A tilting rotary unit needs a body for its spindle, 200 a year. Datum is the crossing of the tilt axis and the spindle axis, spindle upright. Two cheeks, 15 mm thick with 36 mm bores on the tilt axis, have inner faces 45 and 45.2 mm away. Two 47 x 12 mm bearings with a 14 mm spacer between them start 2 mm above datum. A 76 mm round cap, 10 mm thick with M5 threads on a 46 mm square, must clamp them, its top at 50 mm. A gearbox bolts on at 20 mm below, with a 50 mm pilot and M5 screws on a 68 mm square; its shaft centres itself in the spindle. An M8 screw through the rear cheek, 32 mm off the tilt axis, clamps with 12 kN. An M8 sensor enters from the left, 4 mm below datum. Two M4 threads in the front face, 34 mm to either side of the spindle axis and 38 mm above datum, are for a spatter guard; until it is fitted, screws blank them, sunk below the face because it tilts past the cheek.

I mill the body, 88 x 90 x 70 mm, and its trunnions from one block of 6061, which must be 114 mm long over the trunnions. They are 35.96 mm across and 12 mm long, free to turn in the cheeks.

Both bearings share one 47 mm bore cut in a single clamping, so they line up. The bore is 37.8 mm deep for a 38 mm stack, and the 0.2 mm that stands proud lets the cap clamp the outer rings against a shoulder. The cap's M5 screws come up through the housing from below, heads sunk 8 mm under the gearbox.

The gearbox recess is 50.4 mm, deliberately loose, because the shaft already centres it. The M8 clamp thread is 20 mm deep; at 17 mm engagement, with thread filling about 7/8 of the 8 mm cylinder, 12 kN gives 12 000 / (0.875 x π x 8 x 17) = 32 MPa of shear. The housing is anodised black.

CAD program (CadQuery, mm):

```python
"""Spindle housing."""

import cadquery as cq

PITCH = {3: 0.5, 4: 0.7, 5: 0.8, 6: 1, 8: 1.25, 16: 2}
TAP_DRILL = {3: 2.5, 4: 3.3, 5: 4.2, 6: 5, 8: 6.8}
CLEARANCE = {3: 3.4, 4: 4.5, 5: 5.5, 6: 6.6, 8: 9}
COUNTERBORE = {3: 6.5, 4: 8, 5: 10, 6: 11, 8: 15}
LEAD_IN = 0.5
CHEEK_Y = 45
HOUSING = 88
HOUSING_Z = (-20, 50)
TRUNNION = 36
TRUNNION_L = 12
CLAMP_R = 32
BEARING_D = 47
BEARING_W = 12
BEARING_Z = (2, 28)
SHOULDER_BORE, BEARING_CAP_D, BEARING_CAP_PITCH, BEARING_CAP_SINK = 41, 76, 46, 8  # the outer rings are clamped between a shoulder and a cap
GEARBOX_PILOT = 50
GEARBOX_PITCH = 68
SENSOR_Z, GUARD_SCREW = -4, (34, 38)
SPINDLE_SHOULDER = BEARING_Z[1] + BEARING_W


def both(size, about=0):
    return (about - size, about + size)


def square(pitch):
    return [(x, y) for x in both(pitch / 2) for y in both(pitch / 2)]


def drilled(body, face, points, d, depth):
    """Holes from a workplane whose normal points into the material."""
    return body.cut(face.pushPoints(points).circle(d / 2).extrude(depth))


def tapped(body, face, points, d, depth):
    """Blind threads, drilled three pitches deeper."""
    body = drilled(body, face, points, d, depth)
    return drilled(body, face, points, TAP_DRILL[d], depth + 3 * PITCH[d])


def counterbored(body, face, points, d, depth, sink):
    body = drilled(body, face, points, CLEARANCE[d], depth)
    return drilled(body, face, points, COUNTERBORE[d], sink)


def make_spindle_bore():
    low, high = HOUSING_Z
    pilot_r = (GEARBOX_PILOT + 0.4) / 2  # free: the gearbox's shaft centres it in the spindle
    shoulder_r = SHOULDER_BORE / 2
    bearing_r = BEARING_D / 2  # one bore for both bearings
    cap_r = BEARING_CAP_D / 2
    seat = SPINDLE_SHOULDER - 0.2  # the upper bearing stands proud, so that the cap clamps it
    return (
        cq.Workplane("XZ")
        .polyline([
            (0, low),
            (pilot_r, low),
            (pilot_r, low + 3.5),
            (shoulder_r, low + 3.5),
            (shoulder_r, BEARING_Z[0]),
            (bearing_r, BEARING_Z[0]),
            (bearing_r, seat - LEAD_IN),
            (bearing_r + LEAD_IN, seat),
            (cap_r, seat),
            (cap_r, high - LEAD_IN),
            (cap_r + LEAD_IN, high),
            (0, high),
        ])
        .close()
        .revolve(360, (0, 0, 0), (0, 1, 0))
    )


def make_spindle_housing():
    low, high = HOUSING_Z
    trunnions = (
        cq.Workplane("XZ")
        .circle((TRUNNION - 0.04) / 2)
        .extrude(CHEEK_Y + TRUNNION_L, both=True)
        .faces("<Y or >Y")
        .edges()
        .chamfer(LEAD_IN)
    )
    housing = (
        cq.Workplane("XY", origin=(0, 0, (low + high) / 2))
        .box(HOUSING, 2 * CHEEK_Y, high - low)
        .edges("|Y")
        .fillet(3)
        .union(trunnions)
        .cut(make_spindle_bore())
    )

    bottom = cq.Workplane("XY", origin=(0, 0, low))
    housing = counterbored(housing, bottom, square(BEARING_CAP_PITCH), 5, high - low, BEARING_CAP_SINK)
    housing = tapped(housing, bottom, square(GEARBOX_PITCH), 5, 11)

    clamp_face = cq.Workplane("XZ", origin=(0, CHEEK_Y, 0))
    housing = tapped(housing, clamp_face, [(CLAMP_R, 0)], 8, 20)

    # two sunk screws blank the threads for a spatter guard
    guard_holes = [(0, x) for x in both(GUARD_SCREW[0])]
    guard_face = cq.Workplane("ZX", origin=(0, -CHEEK_Y, GUARD_SCREW[1]))
    housing = drilled(housing, guard_face, guard_holes, 7.5, 4.4)
    guard_seat = cq.Workplane("ZX", origin=(0, 4.4 - CHEEK_Y, GUARD_SCREW[1]))
    housing = tapped(housing, guard_seat, guard_holes, 4, 10)

    sensor_face = cq.Workplane("YZ", origin=(-HOUSING / 2, 0, 0))
    return drilled(housing, sensor_face, [(0, SENSOR_Z)], 8, 25)


result = make_spindle_housing()
```
